- Hollow motor shaft of a robot joint. Datum: the joint's output face, with z along the axis.
- Two 30 x 42 x 7 mm ball bearings carry it, at z = 57.5 to 64.5 and 99.5 to 106.5 mm.
- A magnet rotor, 26 mm long, is bonded on between them; its bore is made to suit.
- In front: a reducer's wave generator, bore 29 mm, pressed on at z = 39 to 51; a lip seal on 29 mm at z = 52 to 56, and one on 26 mm at z = 32 to 36.
- Behind: a brake disc, bore 29 mm, pressed on, and an encoder ring, bore 29.08 mm, bonded on. The shaft ends at z = 125.5 mm.
- A 22 mm tube runs through it and must not touch.
- Torque: 3.7 N m lasting, 5.3 N m peak, up to 2,400 rpm.
- 2,000 a year, two per robot.

Torque hardly matters: 5.3 N m gives under 2 N/mm² even in the 29 mm section. Fits and the order of assembly set the shape.

Diameters rise from both ends to the middle: 26 mm at the front seal, 29 at the wave generator and brake, 30 at the bearings, 33 under the rotor. Each piece slips over any smaller step on the way to its seat. The 29 mm seats are 0.03 mm over size and the bearing seats 0.01.

The front bearing stands against the 33 mm shoulder. The rear one has 0.2 mm of room there, so errors in length don't load the pair.

The bore is 23 mm, which keeps 0.5 mm round the tube and leaves 1.5 mm of wall at the thin nose. C45 is turned from bar, both seal seats are induction-hardened to at least 45 HRC, and then the bearing and seal seats are ground. Left soft, the seal seats would wear into grooves under the lips, which rub at up to 3.6 m/s. Short cones and chamfers lead in seals and bearings.

The part in CadQuery (millimetres):

```python
"""Large rotor shaft."""

import cadquery as cq

BEARINGS = {"626": (6, 19, 6), "3202": (15, 35, 15.9), "6804": (20, 32, 7), "6805": (25, 37, 7), "6806": (30, 42, 7)}  # bore, outside, width

BRAKE_PLATE_T = 1.5

# A strain wave unit with its crossed roller bearing
face_z = 56  # where the motor seats

# A frameless motor with its shaft, brake and board
sleeve_l = 42
shield_t = 5
bearing = "6806"
duct_d = 22
post_l = 22

SEAL_T = 4
BEARING_SHOULDER = 1.5
END_PLAY = 0.2
WAVE_L = 12
ENCODER_GAP = 6

bore, outside, width = BEARINGS[bearing]

rear_z = face_z + 2 * shield_t + sleeve_l
board_z = rear_z + BRAKE_PLATE_T + post_l
brake_top = board_z - ENCODER_GAP
shaft_end_d = bore - 1
nose_d = duct_d + 4
wave_z = face_z - SEAL_T - 1 - WAVE_L
nose_seal_z = wave_z - 3 - SEAL_T
shaft_middle_d = round(2 * bore + 0.5 * (outside - bore)) / 2
front, rear = face_z + BEARING_SHOULDER, rear_z - BEARING_SHOULDER - width

hole, end, journal, middle = duct_d / 2 + 0.5, shaft_end_d / 2 + 0.015, bore / 2 + 0.005, shaft_middle_d / 2
nose, z0, seat, z1 = nose_d / 2, nose_seal_z - 0.2, wave_z, brake_top

# (radius, z) corners
outline = [
    (hole, z0), (nose - 0.5, z0), (nose, z0 + 1.5), (nose, seat - 1.5), (end, seat),
    (end, front - 2.5), (journal, front - 1), (journal, front + width),
    (middle, front + width), (middle, rear - END_PLAY), (journal, rear - END_PLAY),
    (journal, rear + width - 0.5), (end, rear + width + 1), (end, z1 - 0.4), (end - 0.4, z1), (hole, z1),
]

result = cq.Workplane("XZ").polyline(outline).close().revolve(360, (0, 0, 0), (0, 1, 0))
```
